The landing legs are aluminium tube, 22 mm outside with a 3 mm wall. Each end sits in a socket 58.5 mm deep, and two vertical M6 screws pass right through the tube, 14 and 50 mm from its end. Those holes cut the tube where it bends most. Design something that goes inside the tube and makes up for them.

The tube is straight for 80 mm from its end, then a bend begins. A hard loaded landing puts about 1 kN on the foot, 138 mm outside the socket's mouth, which leaves roughly 118 N m at the outer screw. Both screws must still pass freely. It lives outdoors and is never taken out. There are four tube ends on an aircraft, so 400 a year.

At the outer screw the drilled tube alone would see about 260 MPa, more than the 240 MPa I count on for 6061-T6. A solid core of the same alloy, bonded in, brings that down to about 215 MPa. That is still close, and a drop test has to confirm it.

The plug is turned from bar at 15.7 mm, which leaves 0.15 mm a side for adhesive in the 16 mm bore. It is 76 mm long: it runs 17.5 mm past the socket's mouth, where the bending peaks, and ends 4 mm before the bend. A 1 mm chamfer on the leading end helps it in past the adhesive.

Two 6.6 mm cross holes, 14 and 50 mm from the flat end, let the M6 screws through. They are drilled in a jig, so their spacing matches the holes in the tube. The round plug can still turn or slide in the wet adhesive, so two waxed plain pins of 6.5 mm go through tube and plug until it has cured. M6 screws would let it set up to 0.6 mm out of line.

The model, in CadQuery:

```python
"""Leg plug. It stands on its flat end, at z = 0; the screws, vertical in the aircraft, run along y here."""

import cadquery as cq

CLEAR = {3: 3.4, 4: 4.5, 5: 5.5, 6: 6.6, 8: 8.4}  # ISO 273 medium, and fine for M8
LEG_D = 22
LEG_WALL = 3
SOCKET_X = 108
LEG_SCREW_XS = (122, 158)  # from the aircraft's middle, like SOCKET_X, where the tube ends
LEG_PLUG_D, LEG_PLUG_L = LEG_D - 2 * LEG_WALL - 0.3, 76  # bonded in: it fills the tube where the screws weaken it

LEG_PLUG_HOLES = [(0, x - SOCKET_X) for x in LEG_SCREW_XS]

holes = (
    cq.Workplane("XZ")
    .pushPoints(LEG_PLUG_HOLES)
    .circle(CLEAR[6] / 2)
    .extrude(LEG_PLUG_D, both=True)
)

plug = (
    cq.Workplane("XY")
    .circle(LEG_PLUG_D / 2)
    .extrude(LEG_PLUG_L)
    .faces(">Z")
    .chamfer(1)
    .cut(holes)
)

result = plug
```
